Background: inside a reception robot's trunk, one part holds the electronics and gives the body shells something to close on. It is welded to the flat front of a 40 mm wide steel column and butts under a steel plate at 996 mm. All heights are above the floor, and all widths from the centre line.

Requirements:
- Front and back shells clamp it between their bosses, with 4.2 mm screws passing through at ±86/465, ±102/665, ±78/789, ±98/895 and ±112/970 mm.
- M3 fixings on the front face: three motor drivers at ±37 mm, heights 535, 605 and 735; one board at ±45, heights 845 and 915; another at ±54, heights 930 and 970.
- Allow 60 N of a visitor's push on a shell, taken by one pair of screws.
- Cables and hands need room beside it.
- 60 needed per year.

All the fixings lie in one plane, so a flat sheet does the job: 3 mm S235, laser-cut, with the M3 holes drilled and tapped. Three millimetres gives M3 six turns of thread, and the steel welds to the column.

A full-width plate would block the trunk. I cut a 48 mm strip from 450 to 996 mm, a little wider than the column so that there is an edge to weld along, and let ribs reach out only where a fixing needs one. Ribs for shell screws are 18 mm wide, those for electronics 12 mm.

The longest rib is the worst. Half of the 60 N acts 88 mm outside the strip: 30 x 88 = 2,640 N mm on a section of 27 mm³, or 98 MPa. It bends about 0.8 mm. The shell holes are 5 mm, which gives the 4.2 mm screws some play for the weldment's errors.

The part in CadQuery (millimetres):

```python
"""Spine. Its sketch's y is the height above the floor."""

import cadquery as cq

HIP_SCREWS = ((86, 465), (102, 665))
WAIST_SCREWS = ((78, 789),)
TORSO_SCREWS = ((98, 895), (112, 970))
DRIVER_HOLES = 74
SPINE_T = 3
TOP_Z, TOP_T = 1000, 4
SPINE_FROM, SPINE_TO, SPINE_HALF, SPINE_RIB = 450, TOP_Z - TOP_T, 24, 18  # it is welded butting on the top plate
STEP_DRIVERS = (535, 605, 735)
CONTROL_HOLES = (90, 70)
CONTROL_Z = 880
SERVO_HOLES = (108, 40)
SERVO_BOARD_Z = 950


def square(pitch, across=None):
    return [(i * pitch / 2, k * (across or pitch) / 2) for i in (1, -1) for k in (1, -1)]


def both(spots):
    return [(way * x, *rest) for x, *rest in spots for way in (1, -1)]


def around(centres, pattern):
    return [(x + u, y + v) for x, y in centres for u, v in pattern]


DRIVER_PAIR = both([(DRIVER_HOLES / 2, 0)])
SPINE_SCREWS = both([*HIP_SCREWS, *WAIST_SCREWS, *TORSO_SCREWS])
CONTROL_POSTS = around([(0, CONTROL_Z)], square(*CONTROL_HOLES))
SERVO_POSTS = around([(0, SERVO_BOARD_Z)], square(*SERVO_HOLES))
SPINE_TAPPED = {3: CONTROL_POSTS + SERVO_POSTS + around([(0, z) for z in STEP_DRIVERS], DRIVER_PAIR)}

spine = (
    cq.Workplane("XY")
    .moveTo(0, (SPINE_FROM + SPINE_TO) / 2)
    .rect(2 * SPINE_HALF, SPINE_TO - SPINE_FROM)
    .extrude(-SPINE_T)
)
for x, z in (*SPINE_SCREWS, *SPINE_TAPPED[3]):
    if x > 0:
        width = SPINE_RIB if (x, z) in SPINE_SCREWS else 12
        spine = spine.union(cq.Workplane("XY").moveTo(0, z).slot2D(2 * x + width, width).extrude(-SPINE_T))

spine = spine.pushPoints(SPINE_SCREWS).hole(5)
spine = spine.pushPoints(SPINE_TAPPED[3]).hole(3)

result = spine
```
